- Seals the steel cover of a plastic oil tank, which is vented and sees almost no pressure.
- Datum: the middle of the cover, which is 249 by 123 mm with 7 mm corners.
- The tank's ledge supports a strip only about 3 mm wide inside the cover's edge, with a boss under each screw.
- Six 4.8 mm screws, at x = ±118.5, y = ±32 mm and at x = 0, y = ±55 mm. They draw the joint down to a gap of 1.7 mm.
- Pump blocks hang from the cover through the opening, within x = −112 to 107 mm and y = ±37.5 mm. A relief valve on one of them, at x = −94 mm, reaches out to y = −49 mm and has to pass too.
- The cover's 10 mm filler hole, at x = −99, y = −44 mm, has to stay open.
- Hydraulic oil; opened now and then for service.
- 1,500 a year.

With no pressure to hold, a flat gasket is enough. Nitrile resists the oil, and a sheet 2 mm thick is squeezed by 0.3 mm, or 15 per cent, in the 1.7 mm gap.

At this volume a steel-rule die pays and a mould does not, so the shape is a plain outline with one window and six holes. The outline follows the cover. The window is 225 by 99 mm, which leaves a frame 12 mm wide. That is much wider than the ledge, because the frame has to surround the screws: around the 5 mm holes at least 3 mm of rubber is left, so it neither tears in the die nor when it is lifted off. The window still clears the pump blocks, by 0.5 mm at the tightest end, and the relief valve and the filler hole, also by 0.5 mm.

CAD program (FreeCAD, mm):

```python
"""Gasket."""

import FreeCAD as App
import Part
from FreeCAD import Vector

TANK_R = 8
COVER = (249, 123)
GASKET_T = 2
LID_SCREWS = [(x, s * y) for x, y in ((-118.5, 32), (0, 55), (118.5, 32)) for s in (-1, 1)]
GASKET_WINDOW, GASKET_HOLE = (COVER[0] - 24, COVER[1] - 24, 8), 5


def rounded_plate(length, width, radius):
    plate = Part.makeBox(length, width, GASKET_T, Vector(-length / 2, -width / 2, 0))
    corners = [e for e in plate.Edges if e.BoundBox.ZLength > GASKET_T / 2]
    return plate.makeFillet(radius, corners)


window = rounded_plate(*GASKET_WINDOW)

holes = [Part.makeCylinder(GASKET_HOLE / 2, GASKET_T, Vector(x, y, 0)) for x, y in LID_SCREWS]

gasket = rounded_plate(*COVER, TANK_R - 1).cut([window] + holes)

result = gasket
Part.show(result)
```
